Design the fixed half of a drone's folding arm, which joins the hub to the hinge. All distances run outward from its inner end. A clamp with a 30 mm bore grips it from 1 to 41 mm, and the 4 mm tip of a locating screw enters its top at 11 mm. The hinge's 30.1 mm socket takes it from 197 mm to a stop at 227 mm, with 4 mm rivets at 210 mm, top and bottom. Motor leads lie coiled inside from 21 to 201 mm and need 25 mm clear there. The rotor lifts with up to 100 N at 551 mm. The arm works outdoors in spray drift, and the yearly need is 1,800.

Bending decides the wall. At the clamp's outer edge the moment is 100 N x (551 - 41) mm = 51 N m. A 30 x 1 mm tube has a section modulus of 639 mm³, so it sees 80 MPa, against a yield of about 275 MPa for 6061-T6. The 28 mm bore leaves the coiled leads 3 mm more than they need.

The tube is sawn to 227 mm and weighs about 56 g. It is then drilled in a jig: a 4.1 mm hole through both walls at 210 mm for the rivets, and a 4.05 mm hole in the top wall only, at 11 mm. The second is a close fit on the screw's tip, because it sets the arm's depth and roll. Both ends and all holes are then deburred, inside too, so that no sharp edge cuts the leads. Anodising protects the tube from the spray.

CAD program (CadQuery, mm):

```python
"""Inner tube, along +z from its inner end at z = 0. Its top faces -x."""

import cadquery as cq

FOLD_R = 390
SEAT_R = 170
KEY_X = -10
KEY_HOLE = 4.05
TUBE_D = 30
TUBE_WALL = 1
TUBE_START = 149
TUBE_STOP = 14
INNER_L = FOLD_R - TUBE_STOP - TUBE_START
FORK_RIVET = -31
RIVET_HOLE = 4.1

INNER_HOLES = [(0, FOLD_R + FORK_RIVET - TUBE_START)]
INNER_KEYS = [(0, SEAT_R + KEY_X - TUBE_START)]

tube = (
    cq.Workplane("XY")
    .circle(TUBE_D / 2)
    .circle(TUBE_D / 2 - TUBE_WALL)
    .extrude(INNER_L)
)
holes = (
    cq.Workplane("YZ")
    .pushPoints(INNER_HOLES)
    .circle(RIVET_HOLE / 2)
    .extrude(TUBE_D / 2 + 1, both=True)
)
wall_holes = (
    cq.Workplane("YZ")
    .pushPoints(INNER_KEYS)
    .circle(KEY_HOLE / 2)
    .extrude(-TUBE_D)
)

result = tube.cut(holes).cut(wall_holes)
```
